Background: a drone's right aileron is bonded together from two lengths, and only the inner one is driven. This is the outer length. The datum is the hinge axis at the joint.

- The inner length offers a hollow spigot, 8 mm long, whose outline lies 0.9 mm inside the aileron's surface.
- The outer surface must run on from the inner length: nose radius 12.2 mm about the hinge, straight sides, and a trailing edge 1 mm thick, 65 mm behind the axis and 6 mm below it.
- A 2 mm hinge wire passes through and is held by the wing's end rib, whose face is 384 mm from the joint. Growth in the sun, up to 70 °C, must not close that gap. A hinge lug of the wing, 7 mm inboard of the joint, locates the aileron lengthwise with 0.4 mm of play to each side.
- Air load: up to 1 N m of twist, passed on through the joint.
- Weight behind the hinge should be as low as possible.
- We need 12 a year.

With no horn and no lug, this length is a thin closed tube with a passage for the wire. I sinter it in PA12 like any small-run hollow shape, with a 0.8 mm skin and two 1 mm ribs that keep the flat sides from bulging.

It is 379.9 mm long, which leaves 0.1 mm for glue at the joint and 4 mm to the end rib. Nylon grows about 0.11 mm per metre and degree. The lug holds the aileron 387 mm from its outer end, so that end moves out by 2.1 mm over 50 degrees. With 1.2 mm of print tolerance and the lug's 0.4 mm of play that makes 3.7 mm, and the gap stays open by 0.3 mm.

The joint end is open, and its inner outline takes the spigot with 0.1 mm of glue all round. The bond is in shear over the full perimeter. The closed section carries 1 N m with about 0.6 MPa.

The wire runs in a 2.4 mm bore. A 12 mm passage, 24 mm behind the hinge, goes through both ribs and the outer end so that the powder can be emptied.

The model, in FreeCAD:

```python
"""Right outer aileron.

It is drawn as a left one, with the hinge axis along y, x forward and z down. There y = 0 is at the horn of the inner length, and the joint
is at y = -95. The result is its mirror image, in its place on the aircraft as it stands on its wheels, with the joint at y = -575.
"""

import math
import FreeCAD as App
import Part
from FreeCAD import Vector

GLUE = 0.1  # bond line
PRINT_WALL = 0.8
WING_LE = 85
WING_CHORD = 285
WING_Z = -6
NACELLE_Y, NACELLE_W, NACELLE_GAP = 1010, 88, 3
PANEL_Y = 172
PANEL_END = NACELLE_Y - NACELLE_W / 2 - NACELLE_GAP
END_RIB_T = 4
WIRE_D = 2
AILERON_GAP = 4  # at each end, for 2.1 of growth at 70 C, 1.2 of print tolerance and the lug's play
AILERON_X = -135
AILERON_Z = 0
AILERON_R = 12.2
AILERON_YS, AILERON_HORN_Y = (PANEL_Y + AILERON_GAP, 575, PANEL_END - END_RIB_T - AILERON_GAP), 480
WHEEL_D = 75
MAIN_AXLE, NOSE_AXLE = (-187, -523), (496, -555)
STANCE_PITCH = math.degrees(math.atan2(MAIN_AXLE[1] - NOSE_AXLE[1], NOSE_AXLE[0] - MAIN_AXLE[0]))
STANCE = (App.Placement(Vector(0, 0, WHEEL_D / 2), App.Rotation(Vector(0, 1, 0), -STANCE_PITCH))
          * App.Placement(Vector(-MAIN_AXLE[0], 0, -MAIN_AXLE[1]), App.Rotation()))
X, Y = Vector(1, 0, 0), Vector(0, 1, 0)


def about(middle, size):
    return middle - size / 2, middle + size / 2


def polar(r, angle):
    return r * math.cos(math.radians(angle)), r * math.sin(math.radians(angle))


def teardrop(r, chord, droop, y, wall=0.0):
    """A round nose about the hinge, with straight sides to a trailing edge 1 mm thick."""
    def touch(up):
        x, z = -chord, droop + up * 0.5
        return math.degrees(math.atan2(z, x) - up * math.acos(r / math.hypot(x, z)))

    a, b = touch(1), touch(-1)
    if wall:  # the inner sides meet in a point ahead of the trailing edge
        r -= wall
        tail = [polar(r / math.cos(math.radians((b - a) / 2)), (a + b) / 2)]
    else:
        tail = [(-chord, droop - 0.5), (-chord, droop + 0.5)]
    points = [Vector(x, y, z) for x, z in (polar(r, b), *tail, polar(r, a))]
    nose = Part.Arc(points[-1], Vector(r, y, 0), points[0]).toShape()
    return Part.Face(Part.Wire([nose] + Part.makePolygon(points).Edges))


AILERON = (AILERON_R, WING_CHORD - WING_LE + AILERON_X, AILERON_Z - WING_Z)


def make_outer_aileron():  # a piece of its own, as the whole aileron is too long for one print
    """A hollow flap along the hinge y, open at the joint."""
    r, chord, droop = AILERON
    y0, y1 = AILERON_HORN_Y - AILERON_YS[2], AILERON_HORN_Y - AILERON_YS[1] - GLUE
    solid = [(y0, y0 + 1.2), *(about(y, 1) for y in (-350, -220)), (y1, y1)]
    p = teardrop(r, chord, droop, y0).extrude(Y * (y1 - y0))
    for (_, a), (b, _) in zip(solid, solid[1:]):
        p = p.cut(teardrop(r, chord, droop, a, PRINT_WALL).extrude(Y * (b - a)))
    p = p.cut(Part.makeCylinder((WIRE_D + 0.4) / 2, y1 - y0, Vector(0, y0, 0), Y))
    drain = -24
    p = p.cut(Part.makeCylinder(6, y1 - y0, Vector(drain, y0, droop * drain / -chord), Y))  # lets the powder out
    return p.removeSplitter()


place = App.Placement(Vector(AILERON_X, -AILERON_HORN_Y, AILERON_Z), App.Rotation(X, 180))

result = make_outer_aileron().mirror(Vector(0, 0, 0), Y).transformed((STANCE * place).toMatrix())
Part.show(result)
```
